- Job: a spacer between a size 20 guide block and the plate of a saw carriage. Four of them carry the plate on two rails.
- Height from the block's top to the plate's underside: 28.5 mm.
- Guide block: body 44 mm wide and 50.5 mm long, M5 threads at 32 mm across and 36 mm along the rail.
- The plate has matching holes; long screws come down through it.
- On the left rail, a sensor vane is held by one M5 screw per spacer. Its seat is vertical, 25 mm outward from the rail's centre; the screw is midway along, 15.5 mm above the block.
- Load: a carriage of about 160 kg; up to 2,500 N on one corner at the drive's peak force.
- 80 a year.

What matters here is that all four are equally high. If one differs, the plate twists and loads the guide blocks. So I start from thicker S235 flat bar and face both sides to 28.5 mm; rolled surfaces would not be even enough.

The vane's seat sets the width: 25 mm each way from the rail's centre makes 50 mm. The length of 70 mm covers the block's body with some to spare. Over that contact, 2,500 N is only about 1 MPa.

Four 5.5 mm holes let the M5 screws pass straight through into the block, so plate, spacer and block are clamped together. The vane's thread is blind and lies midway between the through holes. Every piece gets it, so one part fits all four corners.

The part in build123d (millimetres):

```python
"""Runner riser."""

from build123d import *

RAIL_SEAT = 3.5
RUNNER_H = 30
RUNNER_HOLES = [(x, y) for x in (-16, 16) for y in (-18, 18)]
CARRIAGE_Z = 55
RUNNER_RISER_W = 50
VANE_SCREW_Z = 42
CLEAR = {3: 3.4, 4: 4.5, 5: 5.5, 6: 6.6, 8: 9, 10: 11, 12: 13.5, 16: 17.5}
COARSE = {3: 0.5, 4: 0.7, 5: 0.8, 6: 1, 8: 1.25, 10: 1.5, 12: 1.75, 16: 2, 20: 2.5, 24: 3}
X = Vector(1, 0, 0)
Z = Vector(0, 0, 1)
CUT = Mode.SUBTRACT
BASE = (Align.CENTER, Align.CENTER, Align.MIN)


def boss(starts, way, d, length, mode=Mode.ADD):
    with Locations(*[Plane(p, z_dir=way) for p in starts]):
        Cylinder(d / 2, length, align=BASE, mode=mode)


def drill(starts, way, d, depth, counterbore=None, pointed=False):
    boss(starts, way, d, depth, CUT)
    if counterbore:
        boss(starts, way, *counterbore, CUT)
    if pointed:  # a drill point of 140 degrees
        with Locations(*[Plane(Vector(p) + way * depth, z_dir=way) for p in starts]):
            Cone(d / 2, 0, 0.18 * d, align=BASE, mode=CUT)


def core_size(d, pitch=None):
    return round(d - (pitch or COARSE[d]), 1)


def tap_blind(starts, way, d, depth, pitch=None, pointed=False):
    """A blind thread; its core is drilled three pitches deeper."""
    drill(starts, way, core_size(d, pitch), depth + 3 * (pitch or COARSE[d]), (d, depth), pointed)


height = CARRIAGE_Z - RUNNER_H + RAIL_SEAT
with BuildPart() as riser:
    Box(RUNNER_RISER_W, 70, height, align=BASE)
    tap_blind([(-RUNNER_RISER_W / 2, 0, VANE_SCREW_Z + height - CARRIAGE_Z)], X, 5, 12)
    drill([(x, y, 0) for x, y in RUNNER_HOLES], Z, CLEAR[5], height)

result = riser.part
```
